A motor's Tr8 × 1.5 screw must open and close a robot's gripper through this part, which can't turn and moves 33 mm. Heights are from the gripper's mounting face. The screw comes from above and ends 3.5 mm below the face. Above the face lies a 16.05 mm guide bore; below it a slot, 12.1 mm wide and 17 mm long, begins 2.8 mm down. Two finger levers each carry a steel block, 10 × 9 × 4.5 mm, lying 1.5 to 6 mm from the middle plane, one on each side. The blocks travel from 22.9 mm below the face (shut) to 55.7 mm (open), and slide up to 5 mm sideways. Closing pulls with up to 1,400 N. Some grit is likely, and 120 are needed a year.

It is nut, guide and yoke in one, and every face slides on metal, so phosphor bronze suits all three jobs.

With the fingers open, the thread must still reach the screw's end, 52 mm above the blocks. The part is therefore 73 mm long, with 14 mm of thread at the top. Below that the bore opens to 8.5 mm.

The upper 12 mm stay round, 16 mm across, and run in the guide bore. Below, flats 12 mm apart fit the slot and stop it turning. The step between them lands beside the slot as the open stop.

Two cross grooves, 9.1 mm wide and 4.7 mm deep, take the blocks. They break into the bore and leave two ribs of about 10 mm² each, the weakest section: 1,400/20 = 70 MPa. A 4 mm lip under them pulls the blocks up. The part is turned, then milled.

The part in CadQuery (millimetres):

```python
"""Plunger. The lead screw's nut; the origin lies between its two cross grooves."""

import math
import cadquery as cq

LEAD_IN = 0.5
PLAY = 0.05
PILOT_H = 2.5
SCREW_D = 8
INNER_PIVOT = (20, -37)
LINK_OPEN = 75
LEVER_R, LEVER_TURN = 24, 24
KNUCKLE_T = 12
PLUNGER_D, PLUNGER_NUT_L, PLUNGER_LIP = 16, 12, 4
BLOCK = (10, 9, 4.5)


def lever_pin(link):
    """The height of the levers' pins when the links lean out by that angle."""
    return INNER_PIVOT[1] + LEVER_R * math.sin(math.radians(LEVER_TURN - link))


PLUNGER_FLATS = -lever_pin(LINK_OPEN) - PILOT_H - 0.3
BLOCK_GROOVE, BLOCK_FLOOR = BLOCK[1] + 2 * PLAY, KNUCKLE_T / 2 - BLOCK[2] - 0.2

top, end = PLUNGER_FLATS + PLUNGER_NUT_L, -BLOCK[1] / 2 - PLUNGER_LIP
plunger = (
    cq.Workplane("XY", origin=(0, 0, end))
    .circle(PLUNGER_D / 2)
    .extrude(top - end)
    .edges("%CIRCLE")
    .chamfer(LEAD_IN)
    .faces("<Z")
    .workplane()
    .cboreHole(SCREW_D, SCREW_D + 0.5, top - 14 - end)
)
flats = (
    cq.Workplane("XY", origin=(0, 0, PLUNGER_FLATS))
    .pushPoints([(0, side * (KNUCKLE_T / 2 + 5)) for side in (-1, 1)])
    .rect(PLUNGER_D, 10)
    .extrude(-2 * top)
)
grooves = (
    cq.Workplane("XY")
    .pushPoints([(0, side * (BLOCK_FLOOR + 5)) for side in (-1, 1)])
    .box(PLUNGER_D, 10, BLOCK_GROOVE)
)

result = plunger.cut(flats).cut(grooves)
```
